- Roof of a fighting robot's chest and battery box, and floor of its head.
- Datum: body centreline above the hip axes; x forward, y to the robot's right.
- M2 threads below: x 23 and -49 at y ±10 and ±28; x -58 and -74 at y ±43. Above: x 14 at y ±8; x -2 and -18 at y ±41.5.
- Front wall at x 25, box sides at y ±45. The battery door's outer face is at x -87.5, its screw heads reach x -90.
- Four press-in posts, 4.2 mm, at x 11 and -17, y ±35, carry a circuit board.
- Leads rise through three grommets for 24 x 10 mm slots: x -28.5, y ±26.5, and x -40, y 0.
- Switch cut-out 13.5 x 8.7 mm, at x -41, y 27.
- A fall on the back puts 68 N on the rear edge. The battery needs air, but no fist may reach it.
- 40 a year.

One plate joins chest, box and head, so all their holes keep their places in a single laser cut. It is 1.5 mm aluminium, 90 mm wide and 117 mm long.

In a fall the door and its screws must not land first. The plate's rear corners therefore run on to x -92, 2 mm behind the screw heads, each 12 mm wide and rounded. Between them the edge is cut back to the door. If one corner takes all 68 N on the 6.3 mm flat that the rounding leaves, it bears 68 / (6.3 x 1.5) = 7.2 MPa.

Sixteen slots over the battery box, 14 x 6 mm, let air through and keep fists out. A 62 x 28 mm window under the board saves weight.

Screws into the chest and box are countersunk from above, and those into the head's bars from below, so both faces stay flush.

The model, in build123d:

```python
"""Chest deck. x runs to the robot's right, y forward."""

from collections import namedtuple
from math import acos, atan2, cos, pi, sin
from build123d import *

T = 1.5                             # this plate's thickness
SOLE_T = 2                          # the robot's thickest plate, which sets the depth of plain holes
BAR = 4                             # square corner bar
INSET = BAR / 2                     # from a wall to the screws in its corner bar
M2_HOLE = 2.2
SUNK_HEAD = 3                       # JCIS 10-70 type 1 countersunk head, M2
STANDOFF_D = 4.2
CHEST_FRONT = 25
CHEST_BACK = -51
CHEST_BARS = (CHEST_BACK + INSET, CHEST_FRONT - INSET)
HEAD_HALF = 43.5
DECK_ROW = (-28, -10, 10, 28)


def both_sides(points):
    return [(k * x, y) for x, y in points for k in (-1, 1)]


DECK_SCREWS = [(y, x) for x in CHEST_BARS for y in DECK_ROW]
GROMMET_AT = (26.5, -28.5)
GROMMET_SLOT = (24, 10)
HARNESS_OUT = (0, -40)
BOX_HALF = HEAD_HALF + T
DOOR = -86
SKID = -92
SKID_W = 12
VENT_W, VENT_PITCH = 6, 9
DECK_VENTS = ([(0, -77.5), (0, -61.5)], 14, 8)
BOX_BAR_X = -66
FACE = 16
HEAD_SIDE_BAR_X, HEAD_ROW = -10, (-8, 8)
HEAD_FOOT_SCREWS = [(y, FACE - INSET) for y in HEAD_ROW] + both_sides([(HEAD_HALF - INSET, HEAD_SIDE_BAR_X + x) for x in HEAD_ROW])
BOX_SCREWS = both_sides([(BOX_HALF - INSET, BOX_BAR_X + x) for x in HEAD_ROW])              # into the bars of the battery's box
DECK_WINDOW = (62, 28, 3)                                                                   # under the board
SWITCH_X = -41
SWITCH_RIGHT = 27
SWITCH_CUTOUT = (13.5, 8.7)
BOARD_X = -3
BOARD_HOLES = [(x, y) for x in (-14, 14) for y in (-35, 35)]
POSTS = [(y, BOARD_X + x) for x, y in BOARD_HOLES]
Lobe = namedtuple("Lobe", "x y r")


def outline(*corners):
    """A face, counter-clockwise through corners (x, y), rounded corners (x, y, radius) and round Lobes."""
    rings = [(Vector(c[0], c[1]), c.r if isinstance(c, Lobe) else 0) for c in corners]
    normals = []
    for (p, r), (q, s) in zip(rings, rings[1:] + rings[:1]):
        normals.append(atan2((q - p).Y, (q - p).X) - acos((r - s) / (q - p).length))
    out = lambda angle: Vector(cos(angle), sin(angle))
    bends = []
    for k, (corner, (centre, _)) in enumerate(zip(corners, rings)):
        before, radius = normals[k - 1], corner[2] if len(corner) > 2 else 0
        sweep = (normals[k] - before) % (2 * pi)
        if not isinstance(corner, Lobe):
            if sweep > pi:
                sweep, radius = sweep - 2 * pi, -radius
            centre -= out(before + sweep / 2) * (radius / cos(sweep / 2))
        bends.append([centre + out(before + sweep * f) * radius for f in ((0, 0.5, 1) if radius else (0,))])
    edges = []
    for bend, following in zip(bends, bends[1:] + bends[:1]):
        if len(bend) > 1:
            edges.append(Edge.make_three_point_arc(*bend))
        edges.append(Edge.make_line(bend[-1], following[0]))
    return Face(Wire(edges))


def flipped(corners):
    return [Lobe(-c.x, c.y, c.r) if isinstance(c, Lobe) else (-c[0], *c[1:]) for c in reversed(corners)]


def symmetric(*half):
    """An outline from its +x half, given from the bottom up."""
    return outline(*half, *(c for c in flipped(half) if c[0]))


def holes(points, diameter):
    with Locations(*points):
        Hole(diameter / 2, depth=2 * SOLE_T)


def sunk_holes(points, thickness=T, below=False):
    """For M2 countersunk screws."""
    with Locations(*[Pos(x, y, 0) * Rot(180, 0, 0) if below else Pos(x, y, thickness) for x, y in points]):
        CounterSinkHole(M2_HOLE / 2, SUNK_HEAD / 2, depth=2 * thickness, counter_sink_angle=90)


def windows(points, size):
    """They take weight off a plate."""
    with BuildSketch() as sketch:
        with Locations(*points):
            RectangleRounded(*size)
    return sketch.sketch


def vents(rows, length, count):
    """Slots in the battery's box, too small for a finger or a fist's corner to reach the pack"""
    with BuildSketch() as sketch:
        with Locations(*rows), GridLocations(VENT_PITCH, 0, count, 1):
            SlotOverall(length, VENT_W, rotation=90)
    return sketch.sketch


def skid_corners():
    """The +x half of the rear edge, which is cut back to the door between its corners."""
    edge = DOOR - T
    return (BOX_HALF - SKID_W - (edge - SKID), edge, 4), (BOX_HALF - SKID_W, SKID, 4), (BOX_HALF, SKID, 4)


with BuildPart() as plate:
    with BuildSketch():
        add(symmetric(*skid_corners(), (BOX_HALF, CHEST_FRONT)))
        add([windows([(0, BOARD_X)], DECK_WINDOW), vents(*DECK_VENTS)], mode=Mode.SUBTRACT)
        with Locations(*both_sides([GROMMET_AT]), HARNESS_OUT):
            SlotOverall(*GROMMET_SLOT, mode=Mode.SUBTRACT)
        with Locations((SWITCH_RIGHT, SWITCH_X)):
            Rectangle(*SWITCH_CUTOUT, mode=Mode.SUBTRACT)
    extrude(amount=T)
    holes(POSTS, STANDOFF_D)
    sunk_holes(DECK_SCREWS + BOX_SCREWS)
    sunk_holes(HEAD_FOOT_SCREWS, below=True)

result = plate.part
```
